Six cables run through an energy chain to a slide that moves 300 mm. Beyond each end of the chain they must be gripped, so that its motion never tugs at a plug, and the sheaths must not be cut. A third place on each machine grips only the three thin ones. The cables lie side by side on a flat metal face that has two M4 threads, at least 10 mm deep and 58 mm apart. Measured from midway between the threads, the 6 mm cables lie at -16, -8 and 0 mm, and the 3 mm ones at 7, 12 and 17 mm. Two clamps pass face to face in a gap of 62 mm. That makes 60 a year.

One bar across all six cables does the job at all three places, with a lane for each cable so that none can roll under its neighbour.

Each lane is 0.5 mm shallower than its cable, which gives the grip, and 0.5 mm wider, so that the squeezed sheath has somewhere to go. That makes 6.5 × 5.5 mm and 3.5 × 2.5 mm, with ribs of at least 1.5 mm between them.

Acetal is softer on a sheath than metal and stiff enough for the bar. Milling suits 60 a year, and tumbling afterwards takes the sharp edges off the lanes.

The bar is 70 mm long, 16 mm wide along the cables and 11 mm high. With 4 mm screw heads, two clamps take 30 mm of the 62 mm gap. The two screws go straight through, outside the lanes.

The part in CadQuery (millimetres):

```python
"""Cable clamp."""

import cadquery as cq

CLEAR = {3: 3.4, 4: 4.5, 5: 5.5, 6: 6.6, 8: 9}
CLAMP_L, CLAMP_W, CLAMP_H, CLAMP_HOLES, CLAMP_SQUEEZE = 70, 16, 11, [(0, -29), (0, 29)], 0.5
THICK_LANES, THIN_LANES, THICK, THIN = (-16, -8, 0), (7, 12, 17), 6, 3  # the band of cables in the X chain
RISING = (True, True, False)


clamp = cq.Workplane("XY").box(CLAMP_W, CLAMP_L, CLAMP_H, centered=RISING).edges("|Z").fillet(2)
for lanes, d in ((THICK_LANES, THICK), (THIN_LANES, THIN)):  # wider and shallower than the cables, which it squeezes
    clamp = clamp.cut(
        cq.Workplane("XY")
        .pushPoints([(0, y) for y in lanes])
        .box(CLAMP_W, d + CLAMP_SQUEEZE, d - CLAMP_SQUEEZE, centered=RISING)
    )
clamp = clamp.faces(">Z").workplane(origin=(0, 0, CLAMP_H)).pushPoints(CLAMP_HOLES).hole(CLEAR[4])

result = clamp
```
